- Guides a robot's lift carriage on an anodised aluminium mast; it should run quietly and without grease on the track.
- The pin's axis lies 8.5 mm from the mast's face.
- The narrowest track is two flat lands, from 9.5 to 16.5 mm on each side of the roller's middle, with a belt channel between them. Both lands must stay covered.
- A ball bearing sits in each end: 13 mm outside, with a flange 15 mm in diameter and 1.1 thick that stays outside the roller. A 0.4 mm washer follows each flange.
- All this turns between two cheeks 38 mm apart; adjustment can bring them to 37.5.
- Load: up to about 370 N at full arm reach. Speed: 150 mm/s.
- 400 a year.

Acetal runs dry and quietly on anodised aluminium, and it turns cleanly from bar. At 370 N the two lands, 14 mm together, see about 26 N per millimetre of width.

The length follows from the gap. Flanges and washers take 3 mm of the 38, and a 34.4 mm roller leaves 0.6 mm of end play, still 0.1 when the cheeks are at 37.5. The edges are broken by only 0.2 mm: the tread then reaches 17.0 mm from the middle, and 16.7 with the roller against one cheek, so the land's edge at 16.5 stays covered.

The bore is 12.96 mm right through, a light press for both bearings. Turned and reamed in one chucking, it is concentric with the 17 mm tread.

The model, in build123d:

```python
"""Roller. Its edges are only broken, so that the tread covers the mast's lands at both ends of its play."""

from build123d import *

PRESS_PLASTIC = 0.04
ROLLER_D = 17
ROLLER_L = 34.4
ROLLER_BEARING = (6, 13, 5)
ROLLER_BORE = ROLLER_BEARING[1] - PRESS_PLASTIC


def turned(profile, mode=Mode.ADD):
    """Revolves a profile of (radius, z) points about z."""
    with BuildSketch(Plane.XZ) as section:
        Polygon(*profile, align=None)
    revolve(section.sketch, Axis.Z, mode=mode)


r, bore, end, edge = ROLLER_D / 2, ROLLER_BORE / 2, ROLLER_L / 2, 0.2
with BuildPart() as roller:
    turned([(bore, -end), (r - edge, -end), (r, edge - end), (r, end - edge), (r - edge, end), (bore, end)])

result = roller.part
```
